- Connects two neighbouring AA cells in a toy's battery bay: the plus cap of one to the minus end of the other.
- Datum: bay floor and end wall. Cell axes lie 7.6 mm above the floor, 14.55 mm apart; the thickest cell, 14.5 mm, clears the floor by 0.35 mm.
- At the plus end two plastic shoulders, 6 mm apart, guard the contact against a reversed cell.
- At the minus end a coil spring, 4 mm across, is soldered on; it pushes with 5 N.
- A boss for a 1.7 mm screw lies midway between the cells, 6.6 mm from the end wall.
- Current: up to 1.1 A. Parents change the cells many times.
- 200,000 a year.

Each upright stands flat against the end wall, so the wall takes the spring's 5 N and the strip need not be springy. Plain DC01 steel is enough, stamped and bent from 0.3 mm sheet. Nickel plating keeps it from rusting and takes solder.

The uprights are 5 mm wide to pass between the shoulders, and 10.4 mm high to cover the cell's axis. A 2.5 mm wide foot joins them under the cells, where 0.3 mm of steel just fits in the 0.35 mm gap.

The screw's head would not fit there. A 3.4 mm wide tab therefore runs out between the two cells, with a 2 mm hole over the boss.

The current path is about 33 mm long. At the foot's section of 0.75 mm² it has 0.13 × 0.033 / 0.75 = 6 mΩ, a loss of 6 mV at 1.1 A. The bends have a 0.4 mm inside radius.

The model, in CadQuery:

```python
"""Link contact."""

import cadquery as cq

SMALL = dict(d=1.7, pilot=1.3, clear=2.0, boss=3.8, recess=3.8)
AA = dict(d=14.3, length=50.3, nub=5.1, pitch=14.55, high=7.6)
STRIP, LEAF, LEAF_BEND, CONTACT_SCREW = 0.3, 5, 0.4, 6.6


def leaf_top(cell):
    return cell["high"] + LEAF / 2 + 0.3


def contact_foot(cell, leaves):
    """Corners of a contact's foot, from the first upright's outer edge round to the last one's."""
    front, back, neck, far, tab = -1.7, -4.2, 1.7, cell["pitch"] / 2 + LEAF / 2, -CONTACT_SCREW - 3
    near = [(front, -far), (back, -far), (back, -neck)] if len(leaves) > 1 else [(front, -neck)]
    return [*near, (tab, -neck), (tab, neck), (back, neck), (back, far), (front, far)]


cell = AA
leaves = (-1, 1)

side = (
    cq.Workplane("XZ")
    .moveTo(-2.5, 0)
    .lineTo(-LEAF_BEND - STRIP, 0)
    .tangentArcPoint((LEAF_BEND + STRIP, LEAF_BEND + STRIP))
    .lineTo(0, leaf_top(cell))
    .lineTo(-STRIP, leaf_top(cell))
    .lineTo(-STRIP, LEAF_BEND + STRIP)
    .tangentArcPoint((-LEAF_BEND, -LEAF_BEND))
    .lineTo(-2.5, STRIP)
    .close()
    .extrude(LEAF / 2, both=True)
)

strip = (
    cq.Workplane("XY")
    .polyline(contact_foot(cell, leaves))
    .close()
    .moveTo(-CONTACT_SCREW, 0)
    .circle(SMALL["clear"] / 2)
    .extrude(STRIP)
)
for y in leaves:
    strip = strip.union(side.translate((0, y * cell["pitch"] / 2, 0)))

result = strip
```
